A toy robot's face glows from behind a smoked visor. This part decides which areas of the glow are seen.
- It shows two round eyes and a mouth and blocks all other light.
- It lies in a flat-floored recess with round ends, 69.2 mm wide and 43.4 mm high. All positions are from the recess's centre.
- Behind it lies an opal film, lit through a window 44 mm wide and 30 mm high on the same centre.
- The visor's flat back presses on its front. Two visor bosses, 5.0 mm across, pass through it 27.5 mm to the left and right, at mid height.
- It carries no load, and stays indoors inside a closed toy.
- 200,000 a year.

The part is flat, lies between two flat faces and only has to stop light, so it is cut from 0.3 mm black PET film. A steel-rule die cuts outline and openings in one stroke, and no mould is needed.

The outline is 68.6 by 42.8 mm, which leaves 0.3 mm all round in the recess. The two boss holes are 5.4 mm, so the 5.0 mm bosses locate the film without buckling it.

The eyes are 12 mm across, 12 mm to each side and 4 mm above the centre. The mouth is a slot of 18 by 4 mm, 9.5 mm below it. All three stay inside the lit window: the eyes end 18 mm from the middle, where the window reaches 22. The narrowest strip, between a boss hole and the outer edge, is 4.1 mm wide, enough to handle the film without tearing it.

CAD program (OpenSCAD, mm):

```openscad
// Face mask. Black film behind the visor: the diffuser glows through its eyes and mouth.

$fn = 96;

face_y = 176.3;
face_w = 69.6;
face_h = 43.8;
mask_t = 0.3;
visor_screws = [[-27.5, face_y], [27.5, face_y]];
mask = [face_w - 1, face_h - 1];
mask_hole_d = 5.4;
eyes = [[-12, 4], [12, 4]];
eye_d = 12;
mouth = [18, 4];
mouth_y = -9.5;
mask_holes = [for (p = visor_screws) [p.x, p.y - face_y]];

// Slot with round ends, size = [overall length, width]
module slot(size) {
    hull()
        for (side = [-1, 1])
            translate([side * (size.x - size.y) / 2, 0])
                circle(d = size.y);
}

linear_extrude(mask_t)
    difference() {
        slot(mask);
        for (p = mask_holes)
            translate(p) circle(d = mask_hole_d);
        for (p = eyes)
            translate(p) circle(d = eye_d);
        translate([0, mouth_y]) slot(mouth);
    }
```
